A drone's removable left wing panel needs its upper surface. Yearly number: 150.

Datum: panel root at the spar axis, x outboard, y aft, in the chord plane.
- Leading edge from y −75 at the root to −36 at x 1169; chord from 250 to 120 mm. Aerofoil with four-digit thickness form, 14% thick, its trailing edge thickened to 2 mm; cubic mean line with 2% camber at a third of the chord.
- The tip cap starts at x 1062.
- It meets the lower skin in the chord plane. Rigid foam inside supports it.
- An aileron runs from x 264 to 1060. Its hinge axis lies 42 mm ahead of the trailing edge, its nose has a 6 mm radius, and it swings 20° each way.
- Air load at 4 g: 1.25 kPa on average.
- Sun and rain; no fuel or exhaust reaches it. It is painted grey-green outside.
- Low mass and cost matter.

With no petrol or oil about, polycarbonate will do. It is tough, costs less than fuel-proof sheet, and vacuum-forms well. Bare, it would turn brittle in the sun; the paint, of a kind that doesn't craze polycarbonate, keeps the ultraviolet off. The half shell, split in the chord plane, leaves the tool without undercuts, and a router trims it.

Foam carries most of the skin, so 1 mm is enough and the piece weighs about 0.2 kg.

The surface is ruled straight from root to tip, so each point along the chord follows a straight line.

Along the aileron the skin stops 3 mm ahead of the hinge axis. It thus covers the front 3 mm of the aileron's round nose and narrows the slot, yet stays clear when the aileron swings. The cut-out starts 2.5 mm inboard of the aileron and runs out at the tip end, which leaves only one inner corner. That corner has a 3.2 mm radius, so that a router can cut it and no crack starts there.

CAD program (build123d, mm):

```python
"""Left wing upper skin."""

import math
from collections import namedtuple
from functools import cache
from build123d import *

SEAM = 0.4  # gap round hatches and covers
Panel = namedtuple("Panel", "le_root chord_root le_tip chord_tip span thickness camber wall")
OUTER = Panel(-75, 250, -36, 120, 1169, 0.14, 0.02, 1)
SKIN_END = 1062
FLAP_CHORD = 42
AILERON_BAY = 662
AILERON_LENGTH = 366
AILERON_GAP = 2.5
ARM_FROM = 33
COVER_HALF = 50
COVER_YS = (-70, -14)
SKIN_LIP = -3


def both(size):
    return -size, size


def cut(*tools):
    for tool in tools:
        add(tool, mode=Mode.SUBTRACT)


def facing(origin, z_dir, x_dir=None):
    return (Plane(origin, x_dir=x_dir, z_dir=z_dir) if x_dir else Plane(origin, z_dir=z_dir)).location


def spot(place, x=0, y=0, z=0):
    return (place * Pos(x, y, z)).position


def way(place, x=0, y=0, z=0):
    return spot(place, x, y, z) - place.position


def smooth(points):
    return Edge.make_spline([Vector(p) for p in points], parameters=list(range(len(points))))


def closed(*curves):
    """A wire through smooth runs of points, with straight lines between them."""
    edges = []
    for curve, following in zip(curves, curves[1:] + curves[:1]):
        edges += [smooth(curve)] if len(curve) > 1 else []
        if math.dist(curve[-1], following[0]) > 1e-6:
            edges.append(Edge.make_line(curve[-1], following[0]))
    return Wire(edges)


def planform(panel, x):
    """Leading edge and chord at x."""
    share = x / panel.span
    return panel.le_root + (panel.le_tip - panel.le_root) * share, panel.chord_root + (panel.chord_tip - panel.chord_root) * share


def foil_point(panel, x, s, inset=0):
    """y and z of an aerofoil with four-digit thickness, plus a wall each side at the trailing edge, and a cubic camber line; s runs from -1 at the trailing edge below, round the nose, to 1 above."""
    nose, chord = planform(panel, x)

    def skin(s):
        t = s * s
        half = 5 * panel.thickness * chord * (0.2969 * abs(s) - 0.126 * t - 0.3516 * t**2 + 0.2843 * t**3 - 0.1036 * t**4) + panel.wall * t
        return complex(nose + chord * t, 6.75 * panel.camber * chord * t * (1 - t) ** 2 + math.copysign(half, s))

    along = skin(s + 1e-6) - skin(s - 1e-6)
    point = skin(s) - inset * 1j * along / abs(along)
    return point.real, point.imag


def foil_z(panel, x, y, side, inset=0):
    low, high = 0, 1
    for _ in range(30):
        at = foil_point(panel, x, side * (low + high) / 2, inset)
        low, high = ((low + high) / 2, high) if at[0] < y else (low, (low + high) / 2)
    return at[1]


def foil_mid(panel, x, y):
    return sum(foil_z(panel, x, y, side) for side in both(1)) / 2


def skin_lining(panel, x, side, steps=20):
    """The inside of one skin, from the chord plane at the nose to the land at the trailing edge."""
    return [(x, *foil_point(panel, x, side * k / steps, panel.wall)) for k in range(steps)] + [(x, sum(planform(panel, x)) - 1, 0)]


def foil_skin(panel, x0, x1, side, steps=20):
    section = lambda x: closed([(x, *foil_point(panel, x, side * k / steps)) for k in range(steps + 1)], [(x, sum(planform(panel, x)), 0)], skin_lining(panel, x, side)[::-1])
    return Solid.make_loft([section(x0), section(x1)], ruled=True)


def hinge_of(panel, x):
    """The hinge line of a control surface at x: X along it, Y to the trailing edge."""
    edge = lambda x: Vector(x, sum(planform(panel, x)), 0)
    sweep = (edge(1) - edge(0)).length
    axis = lambda x: Vector(x, y := edge(x).Y - FLAP_CHORD * sweep, foil_mid(panel, x, y))
    along = (axis(x + 100) - axis(x - 100)).normalized()
    return facing(axis(x), along.cross(edge(x) - axis(x)), along)


def in_plan(hinge):
    """A hinge's place, laid flat on the chord plane."""
    along = way(hinge, x=1)
    return facing((hinge.position.X, hinge.position.Y, 0), (0, 0, 1), (along.X, along.Y, 0))


AILERON_HINGE = hinge_of(OUTER, AILERON_BAY)


def cover_outline(hinge, grow=0):
    with BuildSketch() as sketch:
        with Locations((0, sum(COVER_YS) / 2)):
            RectangleRounded(2 * (COVER_HALF + grow), COVER_YS[1] - COVER_YS[0] + 2 * grow, 4 + grow)
    return in_plan(hinge) * sketch.face()


def cover_room(hinge, grow=0, top=-2):
    return Solid.extrude(Pos(0, 0, top) * cover_outline(hinge, grow), (0, 0, -30))


AILERON_PLAN = in_plan(AILERON_HINGE)


@cache
def make_outer_skin(side):
    with BuildPart() as skin:
        add(foil_skin(OUTER, 0, SKIN_END, side))
        cut(aileron_gap())
        if side < 0:
            cut(cover_room(AILERON_HINGE, SEAM, 0))
    return skin.part


def aileron_gap():
    """Open to the skin's end, with a round inner corner."""
    with BuildSketch() as gap:
        with Locations((-ARM_FROM - AILERON_LENGTH - AILERON_GAP, SKIN_LIP)):
            RectangleRounded(1000, 70, 3.2, align=(Align.MIN, Align.MIN))
    return AILERON_PLAN * Solid.extrude(Pos(0, 0, -30) * gap.face(), (0, 0, 60))


result = make_outer_skin(1)
```
